- Carries the underside of a 3000-turn winding on the yoke of a U-shaped ferrite core, and holds its two terminal pins.
- Datum: the yoke's middle; y runs along the yoke, front negative, z up.
- Yoke: 11 wide, 4.4 high, sizes vary 2%. The legs rise from it, 11 apart.
- Upper half: 10.6 long, comes down to z=-1.2; its opening is 12.9 wide there, its outside 14.2. It must drop on in line and overlap by 3 or more.
- Winding: 8.6 long, 4.6 thick with its tapes, over a tube reaching z=-3.15.
- Pins: 0.6 square wire at x=±7.3, y=-6.4, tops at z=-2.4, soldered below into a board whose top is at z=-8.1.
- Housing: 24.2 inside along x.
- Leakage path from ferrite to the winding's ends: at least 3.
- V-0, -25 to 60 °C; 200,000 a year.

Thin insulating walls next to soldered pins suggest PA6, in a V-0 grade, injection moulded. The yoke lies in an open channel, 11.4 mm wide, that draws straight out of the mould.

The channel's side walls are about 0.65 mm thick and rise to z=2.2, so the upper half laps 3.4 mm over them. Four short stops, two on the outside of each side wall and 10.7 mm apart, guide that half's 10.6 mm length into line.

The channel runs on as a tray, 3 mm past each flange. From the ferrite round the tray's end and back to the flange is 0.8 + 3 = 3.8 mm, which meets the leakage path.

The flanges are 1 mm thick and 23.8 mm wide at the split, inside the housing's 24.2 mm, and end at the board. Two slots in the front one let the wire's ends out towards the pins.

Each pin sits in a 3 mm square post. Its hole is round, 0.75 mm across and 3 mm deep; the wire measures 0.85 mm over its corners, which bite in and hold.

CAD program (build123d, mm):

```python
"""Lower bobbin half."""

from build123d import *

DRAFT = 0.5
ROOT_R = 0.3
CORE_X = 11
CORE_IN = 11
YOKE = 4.4
BORE_X, BORE_Z, TUBE_T, TUBE_R = CORE_X + 0.4, YOKE + 0.3, 0.8, 0.9
BOBBIN_Y, FLANGE_T = CORE_IN - 0.4, 1
FLANGE_X, FLANGE_H, FLANGE_R = 23.8, 8.1, 5.5
SPLIT, LAP_T, LAP_PLAY = -1.2, 0.7, 0.1  # the upper half laps over the sides of the lower half's tray
TRAY_Y = BOBBIN_Y + 6  # the tray reaches past the flanges, between the core and the seam, slots and pins
LEAD_SLOT, LEAD_SLOT_X = 1.2, 3.5  # the winding's ends leave here
POST, POST_H = 3, 4.2
COIL_Y = BOBBIN_Y - 2 * FLANGE_T
PIN_GRIP = 3
POST_HOLE = 0.75
PINS = [(7.3, -6.4), (-7.3, -6.4)]


def tube_section(grow=0):
    """The bobbin's tube across the yoke, grown by what is wound on it."""
    with BuildSketch(Plane.XZ) as section:
        RectangleRounded(BORE_X + 4 * LAP_T + 2 * grow, BORE_Z + 2 * (TUBE_T + grow), TUBE_R + grow)
    return section.sketch


def bobbin_blank(end):
    """Tube and flanges, from the split up or down to a height."""
    with BuildPart() as half:
        with BuildSketch(Plane.XY.offset(SPLIT)):
            with GridLocations(0, BOBBIN_Y - FLANGE_T, 1, 2):
                Rectangle(FLANGE_X, FLANGE_T)
        extrude(amount=end - SPLIT, taper=DRAFT)
        fillet(half.edges().filter_by(Axis.Y).group_by(Axis.Z)[-1 if end > SPLIT else 0], FLANGE_R)
        extrude(tube_section(), (BOBBIN_Y - FLANGE_T) / 2, both=True)
        split(bisect_by=Plane.XY.offset(SPLIT), keep=Keep.TOP if end > SPLIT else Keep.BOTTOM)
    return half.part


def channel():
    """The yoke's room in the lower half's tray."""
    with BuildPart() as room:
        with BuildSketch(Plane.XY.offset(-BORE_Z / 2)):
            Rectangle(BORE_X, TRAY_Y + 2 * FLANGE_T)
        extrude(amount=BORE_Z, taper=-DRAFT)
    return room.part


with BuildPart() as half:
    add(bobbin_blank(-FLANGE_H))
    with BuildSketch(Plane.XY.offset(-BORE_Z / 2 - TUBE_T)):  # slots for the winding's ends
        with Locations((LEAD_SLOT_X, -COIL_Y / 2), (-LEAD_SLOT_X, -COIL_Y / 2)):
            Rectangle(LEAD_SLOT, 3 * FLANGE_T)
    extrude(amount=-FLANGE_H, taper=-DRAFT, mode=Mode.SUBTRACT)
    with BuildSketch(Plane.XY.offset(SPLIT)):  # tray
        Rectangle(BORE_X + 2 * LAP_T, TRAY_Y)
        with GridLocations(0, BOBBIN_Y + LAP_PLAY + TUBE_T, 1, 2):  # stops, between which the upper half drops in line
            Rectangle(BORE_X + 4 * LAP_T, TUBE_T)
    extrude(amount=YOKE / 2 - SPLIT, taper=DRAFT)
    with BuildSketch(Plane.XY.offset(SPLIT)):
        Rectangle(BORE_X + 2 * LAP_T, TRAY_Y)
    extrude(amount=-BORE_Z / 2 - TUBE_T - SPLIT, taper=DRAFT)
    with BuildSketch(Plane.XY.offset(SPLIT)):  # posts for the pins
        with Locations(PINS):
            RectangleRounded(POST, POST, ROOT_R)
    extrude(amount=-POST_H, taper=DRAFT)
    add(channel(), mode=Mode.SUBTRACT)
    with Locations([Pos(x, y, SPLIT - POST_H) * Rot(180, 0, 0) for x, y in PINS]):
        Hole(POST_HOLE / 2, PIN_GRIP)

result = half.part
```
